A robot's shoulder stop is a block with a curved channel, open below, in which a loose rubber buffer lies. We need the piece that keeps the buffer in.

Measure from the shoulder axis, x through the block's middle. The block covers radii 39 to 113 mm over ±68°; its foot, 140 mm wide, runs out to x = 148. The buffer covers radii 54 to 104 mm. A lug, radii 65 to 93 mm, comes up from below, enters at either end and travels to 21° from the middle.

The foot may stand on your part. Through it pass M8 screws at (134, ±14) and (134, ±38), and 12 mm dowels at (134, ±58). The block's underside has M3 threads at radius 52, ±61°, and radius 101, ±57°. A gear wheel turns 3 mm below the block. A pinion 48 mm across is lowered past at radius 132, 63°. 300 a year.

Only 3 mm separate block and wheel, so this is a flat sheet: 2 mm of 5052-H32, laser cut, which leaves 1 mm of air. The M3 screws are countersunk from below. Their cones are 1.7 mm deep and just fit the sheet.

The outline follows the block. From each end a slot, radii 63.5 to 94.5 mm, lets the lug through with 1.5 mm on either side. The slots stop 16° from the middle, 5° beyond the lug's travel. The 32° left between them join the inner and outer strips into one piece. Along the slots the buffer still rests on 9.5 mm at both edges.

A 52 mm round cut clears the pinion by 2 mm. The dowel holes are 12.5 mm, so that only the block is located by the dowels, and the M8 holes are 9 mm.

The model, in build123d:

```python
"""Stop floor."""

import math
from typing import NamedTuple
from build123d import *

MODULE = 2
ARM_WHEEL_TEETH = 110
CRANK_WHEEL_TEETH = 115
PINION_TEETH = 22
SHOULDER_CENTRES, ELBOW_CENTRES = (MODULE * (count + PINION_TEETH) / 2 for count in (ARM_WHEEL_TEETH, CRANK_WHEEL_TEETH))
ARM_SWING = 110
OVERRUN = 1
EDGE = 0.5  # lead-in chamfer; all other edges are broken by hand and drawn sharp
UP = (0, 0, 1)
PITCH = {3: 0.5, 4: 0.7, 5: 0.8, 6: 1, 8: 1.25, 9.73: 0.907, 10: 1.5, 16: 2}
CLEAR = {3: 3.4, 4: 4.5, 5: 5.5, 6: 6.6, 8: 9}


class Holes(NamedTuple):
    """Like holes. kind: drilled, tapped, reamed, bored or milled; head: a counterbore (diameter, depth); sink: a countersink's diameter."""
    at: list
    way: tuple
    d: float
    depth: float
    kind: str = "drilled"
    through: bool = False
    head: tuple = None
    sink: float = 0


def polar(r, angle):
    return r * math.cos(math.radians(angle)), r * math.sin(math.radians(angle))


def both_sides(points):
    return [(x, side * y) for x, y in points for side in (1, -1)]


def on(points, z):
    return [(p[0], p[1], z) for p in points]


SHOULDER_DRIVE = 63
SHOULDER_AT = polar(SHOULDER_CENTRES, SHOULDER_DRIVE)
STOP_IN = 60
STOP_OUT = 98
STOP_PIN = 12
STOP_R = (STOP_IN + STOP_OUT) / 2
SHOULDER_LUG_ARC = 34
STOP_BLOCK_ARC = 136
SHOULDER_GIVE = 36
CHANNEL_ARC = 360 - 2 * (ARM_SWING + OVERRUN) - SHOULDER_LUG_ARC
STOP_BLOCK_RADII = (39, 113)
CHANNEL_RADII = (45, 108)
LUG_WAY_RADII = (63.5, 94.5)
STOP_FLOOR_T = 2
STOP_FOOT, STOP_FOOT_HALF, STOP_CORNER, PINION_WAY = (120, 148), 70, 8.5, 26
STOP_SCREWS, STOP_DOWELS = both_sides([(sum(STOP_FOOT) / 2, y) for y in (14, 38)]), both_sides([(sum(STOP_FOOT) / 2, 58)])
STOP_FLOOR_SCREWS = both_sides([polar(52, 61), polar(101, 57)])
STOP_FLOOR_HOLES = [Holes(on(points, 0), UP, d, STOP_FLOOR_T, through=True) for points, d in ((STOP_SCREWS, CLEAR[8]), (STOP_DOWELS, STOP_PIN + 0.5))]
STOP_FLOOR_SUNK_HOLES = Holes(on(STOP_FLOOR_SCREWS, 0), UP, CLEAR[3], STOP_FLOOR_T, through=True, sink=6.72)


def half_section(*points):
    """A polygon of (r, z) to revolve."""
    with BuildSketch(Plane.XZ) as sketch:
        with BuildLine():
            Polyline(*points, close=True)
        make_face()
    return sketch.sketch


def band(x0, x1, y0=-300, y1=300):
    return Pos((x0 + x1) / 2, (y0 + y1) / 2) * Sketch([Face.make_rect(x1 - x0, y1 - y0)])


def slab(outline, z0, z1, mode=Mode.ADD):
    extrude(Pos(0, 0, z0) * outline, z1 - z0, UP, mode=mode)


def core_diameter(holes):
    return round(holes.d - PITCH[holes.d] + 0.01, 1) if holes.kind == "tapped" else round(holes.d - 0.2, 1) if holes.kind == "reamed" else holes.d


def core_depth(holes):
    return holes.depth + (0 if holes.through else 2 * PITCH[holes.d] if holes.kind == "tapped" else 1 if holes.kind == "reamed" else 0)


def drill(*sets):
    """Cuts holes in the piece that is being built."""
    for holes in sets:
        r, core, end = holes.d / 2, core_diameter(holes) / 2, holes.depth + holes.through * 0.5 * (holes.way[2] == 0)
        lead = EDGE if holes.kind in ("bored", "milled") else 0.3 if holes.kind == "reamed" else 0
        mouth = [(holes.head[0] / 2, 0), (holes.head[0] / 2, holes.head[1]), (r, holes.head[1])] if holes.head else \
            [(holes.sink / 2, 0), (r, holes.sink / 2 - r)] if holes.sink else [(r + lead, 0), (r, lead)] if lead else [(r, 0)]
        if holes.through or holes.kind in ("bored", "milled"):
            foot = [(r, end), (0, end)]
        else:
            foot = [(r, end)] + [(core, end), (core, core_depth(holes))] * (core < r) + [(0, core_depth(holes) + core * math.tan(math.radians(20)))]
        tool = Solid.revolve(half_section((0, 0), *mouth, *foot).face(), 360, Axis.Z)
        add([Plane(p, z_dir=holes.way) * tool for p in holes.at], mode=Mode.SUBTRACT)


def sector(start, end, radii=(STOP_IN, STOP_OUT)):
    with BuildSketch() as sketch:
        with BuildLine():
            for r in radii:
                CenterArc((0, 0), r, start, end - start)
            for angle in (start, end):
                Line(*(polar(r, angle) for r in radii))
        make_face()
    return sketch.sketch


def about_x(arc, radii=(STOP_IN, STOP_OUT)):
    return sector(-arc / 2, arc / 2, radii)


def stop_block_outline():
    """An arc on a foot, with a way for the shoulder's pinion."""
    with BuildSketch() as sketch:
        add(about_x(STOP_BLOCK_ARC, STOP_BLOCK_RADII))
        add(band(STOP_R, STOP_FOOT[1], -STOP_FOOT_HALF, STOP_FOOT_HALF))
        fillet([v for v in sketch.vertices() if v.X > STOP_R], STOP_CORNER)
        with Locations(SHOULDER_AT):
            Circle(PINION_WAY, mode=Mode.SUBTRACT)
    return sketch.sketch


def stop_floor_outline():
    with BuildSketch() as sketch:
        add(stop_block_outline())
        add(about_x(STOP_BLOCK_ARC + 12, LUG_WAY_RADII) - about_x(CHANNEL_ARC - 2 * SHOULDER_GIVE, CHANNEL_RADII), mode=Mode.SUBTRACT)
    return sketch.sketch


with BuildPart() as part:
    slab(stop_floor_outline(), 0, STOP_FLOOR_T)
    drill(*STOP_FLOOR_HOLES, STOP_FLOOR_SUNK_HOLES)

result = part.part
```
